- Links three live drive arms and insulates them, at 1,000 V, from each other and from a metal handle bracket.
- Datum: middle of the underside.
- Below: steel flanges at 0 and ±80 mm, 23 mm wide and 3 mm thick, each held by an M8 × 30 bolt put in from above. Each flange runs from 14.5 mm on one side of its bolt to 9 mm on the other.
- Above: the bracket's feet, 25 mm wide, from 18 to 50 mm each side of the middle. Their M8 bolts, at ±40 mm, come from below.
- Bolt heads are 13 mm across flats, 5.3 mm high, on 16 × 1.6 mm washers. The live heads will be covered with cast resin.
- Clearance 14 mm, creepage 16 mm.
- Hand load: 300 N across the bar, at the middle of its length, on a grip about 83 mm above its top; one outer arm may take it all.
- 5,000 a year.

A bar that is itself an insulator needs no sleeves, so this is phenolic laminate, sawn to 205 × 30 × 25 mm, drilled and counterbored.

All five heads are sunk 12 mm deep in 22 mm counterbores: three from above for the arms, two from below for the bracket. A live head then ends 5.1 mm below the surface, which leaves depth for the resin. From the nearest live flange to a sunk bracket bolt is about 20 mm through air.

The counterbores leave a 13 mm floor, which suits the 30 mm bolts once flange, washers and nut are added. Beside them, 4 mm walls remain. The stress is small even there: in bending, 300 N × 80 mm on about 2,990 mm³ is 8 MPa. The hand also twists the bar, by 300 N × 95.5 mm from its mid-height, or about 29 N·m. Beside a bolt hole the two halves of the section, 185 mm² each and 21 mm apart, take this as about 1,360 N each, a mean shear of 7 MPa. The bolt holes are 9 mm, and the bar runs 22.5 mm past the outer bolts.

CAD program (build123d, mm):

```python
"""Crossbar."""

from build123d import *

PITCH = 80
POLES = (-PITCH, 0, PITCH)
CLEAR = {5: 5.5, 6: 6.6, 8: 9, 10: 11}  # clearance holes, ISO 273
BAR_L = 205
BAR_W = 30
BAR_H = 25
SINK_D = 22
SINK_DEEP = 12
UP = (Align.CENTER, Align.CENTER, Align.MIN)

with BuildPart() as bar:
    Box(BAR_L, BAR_W, BAR_H, align=UP)
    with Locations([(x, 0, BAR_H) for x in POLES]):
        CounterBoreHole(CLEAR[8] / 2, SINK_D / 2, SINK_DEEP)
    with Locations([Pos(s * PITCH / 2) * Rot(X=180) for s in (-1, 1)]):  # heads of the bracket bolts
        CounterBoreHole(CLEAR[8] / 2, SINK_D / 2, SINK_DEEP)

result = bar.part
```
